Please design the end segment of a robot finger. Two go on each hand, so 40 a year.

It hinges on a segment 15 mm wide, with a flat back 5.5 mm behind the hinge line and a round front 9.5 mm ahead of it. That segment has a seat of 1.6 mm radius, 11.4 mm long, on the hinge line, and its front face slopes away at 40°. The joint bends 80°. From hinge to end should be 20 to 25 mm, with no sharp edges.

Two things finish in this part. An elastic cord, 2.2 mm thick when stretched, comes up 4 mm to one side of the middle, 2.6 mm behind the hinge, and must turn round and go back down the other side. A 0.8 mm nylon tendon enters 3.5 mm in front of the hinge and pulls up to 78 N. It must be fastened here, and students must be able to tighten it from outside, many times.

Both lines need an end that can be reached from outside, so the far end of this 22 mm segment is opened up. A recess in its back leaves a ledge about 5 mm short of the end. The cord comes out of one 3.4 mm hole, crosses the ledge and goes down the other, with no knot or glue.

The tendon rises in a 2 mm hole beside a 5.6 mm bore, sunk 4 mm into the end. There it takes a turn under a 5 mm washer and a 2.2 mm tapping screw, whose 1.75 mm pilot runs down just in front of the cord holes. Whether this grips 78 N is to be tested.

The screw will be loosened and driven again, so I use PETG, which cracks less readily round a screw than PLA. The root has a ridge of 1.5 mm radius and a 40° front face, which gives the 80° stop. The end is rounded at 5 mm, with two shallow grooves over it. The cord turns over the inner lips of its two holes. The tendon, at up to 78 N, turns over the front lip of its hole in the root, which would be a wedge of about 50°, and over the hole's rear lip in the floor of the bore. Left sharp, these would cut into the lines, so all four are rounded at 0.8 mm.

The other edges of the root, the recess, the bore, the grooves and the holes come off the printer sharp, down to about 27° where the grooves break into the bore. They need only 0.3 mm, which is narrower than a usual printed line of 0.4 mm. So they are rounded by 0.3 mm by hand, with a needle file and fine abrasive paper, once the support is off. The round face of the ridge is left alone, as it turns in the seat.

The part prints on its flat back, with support under the recess, whose roof juts out 3.4 mm and lies almost level.

CAD program (CadQuery, mm):

```python
"""Fingertip."""

import math
import cadquery as cq

SMALL_TAP_PILOT = 1.75
BACK, BACK_CHAMFER = 5.5, 1
ROCKER_R, ROCKER_W = 1.5, 11  # a ridge along each crease turns in a seat and bears the tendon's pull
CORD_X, CORD_Y, CORD_HOLE = 4, 2.9, 3.4  # the cord runs free in these holes, from its knots to the tip
TENDON_HOLE = 2
TIP_ROUND = 5
TIP_LEDGE = 5
TIP_RECESS_Y = 0.6
TIP_GROOVE_D, TIP_GROOVE_X, TIP_GROOVE_L = 1.4, (2, 3.2), 7  # two grooves over each tip, which draw together toward the pad
CLAMP_Y = -0.7
CLAMP_SUNK = 4
CLAMP_BORE = 5.6
CLAMP_L = 6.5
CLAMP_FEED_Y = -4  # where the tendon comes up beside its clamp
LIP_ROUND, TENDON_LIP_D, CORD_LIP_D = 0.8, 1.4, 2.4  # the lips that the tendon and the cord turn over, and the bent pipes that round them
FINGER_BEND = (90, 90, 80)
FINGER = (15, 9.5, (32, 27, 22), FINGER_BEND, (7, 6, 3.5))


def sin(angle):
    return math.sin(math.radians(angle))


def cos(angle):
    return math.cos(math.radians(angle))


def tan(angle):
    return math.tan(math.radians(angle))


def rod(d, start, end):
    return cq.Workplane(cq.Plane(start, None, end - start)).circle(d / 2).extrude((end - start).Length)


def prism(corners, x0, x1):
    """A polygon in y and z, drawn out along x."""
    return cq.Workplane("YZ", origin=(x0, 0, 0)).polyline(corners).close().extrude(x1 - x0)


def bent(corners, radius):
    """Straights and arcs through the corners."""
    edges, last = [], corners[0]
    for a, b, c in zip(corners, corners[1:], corners[2:]):
        u, v = (b - a).normalized(), (c - b).normalized()
        back = radius * math.tan(u.getAngle(v) / 2)
        edges += [cq.Edge.makeLine(last, b - u * back), cq.Edge.makeTangentArc(b - u * back, u, b + v * back)]
        last = b + v * back
    return cq.Wire.assembleEdges([*edges, cq.Edge.makeLine(last, corners[-1])])


def pipe(d, corners, radius):
    """A bent channel."""
    mouth = cq.Workplane(cq.Plane(corners[0], None, corners[1] - corners[0])).circle(d / 2)
    return mouth.sweep(cq.Workplane(obj=bent(corners, radius)), transition="transformed")


def lip(d, corners):
    """Rounds the edge inside a bend. The pipe just clears the faces on both sides of that edge."""
    return pipe(d, corners, d / 2 + LIP_ROUND)


k = 2

width, front, lengths, bends, entries = FINGER
length, half = lengths[k], width / 2

segment = (
    cq.Workplane("XY")
    .moveTo(-half, half - front)
    .threePointArc((0, -front), (half, half - front))
    .lineTo(half, BACK)
    .lineTo(-half, BACK)
    .close()
    .extrude(length)
)
segment = segment.faces(">Z").edges("not >Y").fillet(TIP_ROUND)
segment = segment.cut(
    cq.Workplane("XY").pushPoints([(-half, BACK), (half, BACK)]).polygon(4, 2 * BACK_CHAMFER).extrude(length)
)
segment = segment.cut(
    cq.Workplane("XY").pushPoints([(-CORD_X, CORD_Y), (CORD_X, CORD_Y)]).circle(CORD_HOLE / 2).extrude(length)
)

# root: half of the notch, and the rocker
segment = segment.cut(prism([(0, 0), (-15, 15 * tan(bends[k] / 2)), (-15, -1), (0, -1)], -width, width))
segment = segment.union(cq.Workplane("YZ", origin=(-ROCKER_W / 2, 0, 0)).circle(ROCKER_R).extrude(ROCKER_W))

# where the tendon enters and leaves
entry = cq.Vector(0, -entries[k], entries[k] * tan(bends[k] / 2))
leave = cq.Vector(0, CLAMP_FEED_Y, length - CLAMP_SUNK)
heading = (leave - entry).normalized()
segment = segment.cut(rod(TENDON_HOLE, entry - heading * 2, leave + heading * (CLAMP_SUNK + 1)))

# front lip of the tendon's hole in the root
turn = entry - heading * 0.8 - cq.Vector(0, 0.25, 0)
outward = cq.Vector(0, -cos(bends[k] / 2), sin(bends[k] / 2))
segment = segment.cut(lip(TENDON_LIP_D, [turn + outward * 4, turn, turn + heading * 4]))

# recess in the back, where the cord turns, and the tendon's clamp
ledge = length - TIP_LEDGE
segment = segment.cut(
    prism(
        [
            (BACK + 1, ledge - 0.4),
            (TIP_RECESS_Y + 0.8, ledge + 1.6),
            (TIP_RECESS_Y - 0.4, length + 1),
            (BACK + 1, length + 1),
        ],
        -width,
        width,
    )
)
floor = cq.Workplane("XY", origin=(0, CLAMP_Y, length - CLAMP_SUNK))
segment = segment.cut(floor.circle(CLAMP_BORE / 2).extrude(CLAMP_SUNK))
segment = segment.cut(floor.circle(SMALL_TAP_PILOT / 2).extrude(-CLAMP_L))

# lip of the tendon's hole in the floor of the bore
turn = leave + heading * 0.75 + cq.Vector(0, 0.25, 0)
segment = segment.cut(lip(TENDON_LIP_D, [turn - heading * 3, turn, turn + cq.Vector(0, 3, 0)]))

# inner lips of the cord's holes, square to the sloping ledge
slope = cq.Plane(
    cq.Vector(0, CORD_Y + 0.3, ledge + 0.9),
    cq.Vector(1, 0, 0),
    cq.Vector(0, 2, BACK + 0.2 - TIP_RECESS_Y),
)
reach = CORD_X - 0.45
loop = [(-reach, 0, -0.9), (-reach, 0, 1.25), (reach, 0, 1.25), (reach, 0, -0.9)]
segment = segment.cut(lip(CORD_LIP_D, [slope.toWorldCoords(spot) for spot in loop]))

# grooves over the round
low, high = TIP_GROOVE_X
for side in (-1, 1):
    corners = [
        cq.Vector(side * low, -front - TIP_GROOVE_D / 2, length - TIP_GROOVE_L),
        cq.Vector(side * high, TIP_GROOVE_D - front, length - 0.2),
        cq.Vector(side * high, BACK, length - 0.2),
    ]
    segment = segment.cut(pipe(TIP_GROOVE_D, corners, TIP_ROUND))

# the edges still sharp here are rounded by 0.3 by hand after printing
result = segment
```
